Guides a 0.12 kg battery drawer on a robot's deck. Millimetres from mid-axle on the deck; x left, y rearward, z up.
- Drawer rails: 20 wide at z 1.2, narrowing upward at 45°; the drawer's floor is at z 4.3. Shut, its rear panel's front face is at y 66.
- Under the drawer a 5.6 mm screw head, z 1.9 to 4.3, sits at (0, -15) when shut, in a 6.6 gap between the rails. It must be stopped after 64 of travel.
- A lug on the panel, inner side x 24.3, rear face y 68, is there to be held shut; one finger must free it.
- Four M3 castor screws pass down through the deck at (±15, 33) and (±15, 57).
- Two 1.3 mm motor leads a side, 2.2 apart, run along the deck at x ±27.4 and must stay down.
- Keep clear: tab heads at x ±17.7 to ±20.7, y 11 to 30.
- 200 a year.

The castor's four screws already pass through the deck here, so they hold the runner too, and the deck needs no further holes for it. Their heads sit in recesses 1.4 mm above the deck.

A latch that flexes at every charge rules out brittle PLA, so it is PETG, printed flat so that the layers run along the latch. The arm is 28 mm long and 2.8 mm thick, with a 1.2 mm catch. Freeing it strains the root by 1.5 x 2.8 x 1.2/28² = 0.6%. The runner's rear ear stops the arm after 2 mm, which spares the root. A hard push can still break it, as the finger presses the tab about 8 mm behind the ear: 30 N there gives 30 x 8 / (4 x 2.8²/6) = 46 MPa in the arm at the ear, about all that PETG bears. Some 2 N frees the latch, so press it lightly.

The groove has 0.3 mm of play a side, and its mouth flares over the last 5 mm to take the rails in. A block 5.4 mm wide starts at y 51.8, where the screw head arrives after 64 mm.

At each side a bridge pins the motor leads. Its groove is 1.2 mm high over 1.3 mm leads, so it nips them lightly.

The model, in build123d:

```python
"""Tray runner."""

import functools
from build123d import *

UP = (Align.CENTER, Align.CENTER, Align.MIN)
SIDES = (1, -1)  # left, right
M3_CLEAR = 3.4
M3_HEAD = 5.6
LOW_HEAD = (6, 0.8)
TIE_X = 27.4
LEAD_D = 1.3
LEAD_PITCH = 2.2
CASTOR_Y = 45
CASTOR_HOLES = (30, 24)
TRAY_TRAVEL = 64  # the drawer's front cell then lies 1.3 behind the edge of a second deck, which covers the drawer, and 19 of the rails stay in the runner
RUNNER_FRONT, RUNNER_W, RUNNER_BASE, RUNNER_H, RUNNER_PLAY, RUNNER_FLARE = 20, 27, 1.2, 4, 0.3, 2.5
RAIL_OUT = 10
RAIL_LAND = 0.4
RUNNER_SEAT, EAR_W, BRIDGE_Y, BRIDGE_L = 1.4, 8.4, 34, 7
PANEL_Y = 68
PANEL_T = 2
STOP_Y = -15
STOP_BLOCK = (5.4, 7)
LATCH_X = 21.2
LATCH_T = 2.8
LATCH_ROOT = 40
LATCH_CATCH = 1.2
LATCH_TAB = 8


def corners(size, y=0):
    """The four points of a rectangular hole pattern."""
    return [(s * size[0] / 2, y + t * size[1] / 2) for t in (-1, 1) for s in SIDES]


REAR_CASTOR_POSTS = corners(CASTOR_HOLES, CASTOR_Y)


@functools.cache
def make_tray_runner():
    """The tray's dovetail way, under the rear castor's four screws, with the tray's stop and latch and two bridges that pin the motor leads; its origin lies on the lower deck."""
    end, ear = PANEL_Y - PANEL_T, CASTOR_HOLES[0] / 2 + EAR_W / 2
    wide, knee, lip = RAIL_OUT + RUNNER_PLAY, RUNNER_BASE + RAIL_LAND + 0.1, RUNNER_H - RAIL_LAND
    with BuildPart() as runner:
        with BuildSketch() as plan:
            root = BRIDGE_Y - BRIDGE_L / 2
            Polygon((0, RUNNER_FRONT), (RUNNER_W / 2, RUNNER_FRONT), (RUNNER_W / 2, root - 6), (ear - 2.2, root - 3), (ear - 2.2, root), (ear, root), (ear, root + BRIDGE_L), (RUNNER_W / 2, LATCH_ROOT + 1),
                    (RUNNER_W / 2, end - 17), (ear, end - 12), (ear, end), (0, end), align=None)
            mirror(about=Plane.YZ)
            hook, outer = PANEL_Y + 0.2, LATCH_X + LATCH_T  # latch: a finger pushes its tab inward, until the rear ear stops it
            tip = outer + RUNNER_PLAY + LATCH_CATCH
            Polygon((RUNNER_W / 2, root + BRIDGE_L), (ear, root), (outer, root), (outer, hook), (tip, hook), (tip, hook + 1), (outer - 0.4, hook + 5), (outer - 0.4, hook + LATCH_TAB),
                    (LATCH_X, hook + LATCH_TAB), (LATCH_X, LATCH_ROOT), (LATCH_X - 1, LATCH_ROOT - 1), (RUNNER_W / 2, LATCH_ROOT - 1), align=None)
            fillet([v for v in plan.vertices() if v.Y > hook + LATCH_TAB - 0.1 or abs(v.Y - LATCH_ROOT) < 0.1], 1)
        extrude(amount=RUNNER_H)
        with Locations(*[(s * (TIE_X + ear + 4) / 2, BRIDGE_Y) for s in SIDES]):
            Box(TIE_X + 4 - ear, BRIDGE_L, 2.8, align=UP)
        with Locations(*[(s * TIE_X, BRIDGE_Y) for s in SIDES]):
            Box(LEAD_PITCH + LEAD_D + 0.3, BRIDGE_L, LEAD_D - 0.1, align=UP, mode=Mode.SUBTRACT)
        with BuildSketch(Plane.XZ.offset(-end)):  # the way
            Polygon((0, RUNNER_BASE), (wide, RUNNER_BASE), (wide, knee), (wide - lip + knee, lip), (wide - lip + knee, RUNNER_H), (0, RUNNER_H), align=None)
            mirror(about=Plane.YZ)
        extrude(amount=end - RUNNER_FRONT, mode=Mode.SUBTRACT)
        with BuildSketch(Plane.XY.offset(RUNNER_BASE)):  # its flared mouth
            Polygon((0, end - 2 * RUNNER_FLARE), (wide - lip + knee - 0.2, end - 2 * RUNNER_FLARE), (wide + RUNNER_FLARE, end), (0, end), align=None)
            mirror(about=Plane.YZ)
        extrude(amount=RUNNER_H, mode=Mode.SUBTRACT)
        with BuildSketch(Plane.XY.offset(RUNNER_BASE)) as block:  # the stop screw's head ends here
            with Locations((0, STOP_Y + M3_HEAD / 2 + TRAY_TRAVEL)):
                Rectangle(*STOP_BLOCK, align=(Align.CENTER, Align.MIN))
            chamfer(block.vertices().group_by(Axis.Y)[-1], 1.5)
        extrude(amount=RUNNER_H - RUNNER_BASE)
        with Locations(*REAR_CASTOR_POSTS):
            Cylinder(M3_CLEAR / 2, RUNNER_H, align=UP, mode=Mode.SUBTRACT)
            with Locations((0, 0, RUNNER_SEAT)):
                Cylinder(LOW_HEAD[0] / 2 + 0.2, RUNNER_H, align=UP, mode=Mode.SUBTRACT)
        with Locations(*at(REAR_CASTOR_POSTS[:2], RUNNER_SEAT)):  # the front seats run out beside the motor tabs
            Box(LOW_HEAD[0] + 0.4, RUNNER_FRONT, RUNNER_H, align=(Align.CENTER, Align.MAX, Align.MIN), mode=Mode.SUBTRACT)
    return runner.part


def at(points, z, flip=False):
    return [Location((x, y, z), (180 * flip, 0, 0)) for x, y in points]


result = make_tray_runner()
```
